- Pivot pin for hydraulic cylinders and a tilting frame on a lift truck. One pin must suit every place.
- Datum: the outer face of the first lug, on which the pin stops.
- Cylinder joints: two 19 mm lugs with 25 mm holes and 31 mm between them, around an eye 30 mm wide. The outer faces are 69.1 mm apart.
- Frame joints: a bronze bush of 25 mm bore between two supports, 64.5 mm over all, with free room beyond.
- An M6 thread in the first lug, 20 mm from the pin's axis, is there to secure the pin. That lug's base plate is 38 mm from the axis.
- Worst load: 56 kN across the eye, with slow swinging of a few degrees.
- Must come out with hand tools.
- 1,200 a year.

Bending decides this pin, not shear. Each lug takes 28 kN, about 17.5 mm from the middle of its half of the eye. That is 490 N m on a 24.94 mm shank, or 320 MPa. Structural steel would be close to yield, so I use 42CrMo4. Shear is only 57 MPa.

The shank is turned, induction hardened and ground, because plain eyes and bronze bushes swing on it. It is 0.06 mm under size, so it slides in by hand. It is made for the longest joint and simply stands out by a few millimetres at the shorter one. A 2 mm taper leads it in.

The head is 54 mm across and 6 mm thick. That is just wide enough to seat an M6 screw 20 mm off the axis, and it still clears the base plate by 11 mm. The one screw keeps the pin from both turning and coming out.

CAD program (build123d, mm):

```python
"""Lug pin."""

from build123d import *

T19 = 19.05
PIN_D = 25
PIN_PLAY = 0.06
PIN_HEAD_D = 54
PIN_HEAD_H = 6
EYE_W = 30
LUG_Y = EYE_W / 2 + 0.5 + T19 / 2
CUT = Mode.SUBTRACT
PASS = {3: 3.4, 4: 4.5, 5: 5.5, 6: 6.6, 8: 9, 10: 11, 12: 13.5, 16: 17.5}


def raised(places, by):
    return [place * Pos(0, 0, by) for place in places]


def outline(*corners):
    """A sketch through corners (u, v) or (u, v, radius)."""
    with BuildSketch() as sketch:
        with BuildLine():
            Polyline(*[c[:2] for c in corners], close=True)
        make_face()
        for u, v, radius in [c for c in corners if len(c) > 2 and c[2]]:
            fillet(sketch.vertices().sort_by_distance((u, v, 0))[0], radius)
    return sketch.sketch


def turned(*profile, place=Location(), mode=Mode.ADD):
    """Revolves corners (diameter, z) about the z of place."""
    section = place * (Plane.XZ * outline(*[(p[0] / 2, *p[1:]) for p in profile]))
    revolve(section, Plane(place).location.z_axis, mode=mode)


def bosses(places, diameter, height, mode=Mode.ADD):
    with Locations(*places):
        Cylinder(diameter / 2, height, align=(Align.CENTER, Align.CENTER, Align.MIN), mode=mode)


def holes(places, diameter, depth, under=0):
    """Holes that run down from each place, beginning under it by the thickness of what lies between."""
    bosses(raised(places, -under - depth), diameter, depth, CUT)


KEEPER = Pos(-20, 0, PIN_HEAD_H)
LUG_GRIP = 2 * LUG_Y + T19
grip = LUG_GRIP

shank = PIN_D - PIN_PLAY
with BuildPart() as part:
    turned((0, PIN_HEAD_H), (PIN_HEAD_D - 2, PIN_HEAD_H), (PIN_HEAD_D, PIN_HEAD_H - 1), (PIN_HEAD_D, 0), (shank, 0), (shank, -grip), (shank - 2, -grip - 2), (0, -grip - 2))
    holes([KEEPER], PASS[6], PIN_HEAD_H)

result = part.part
```
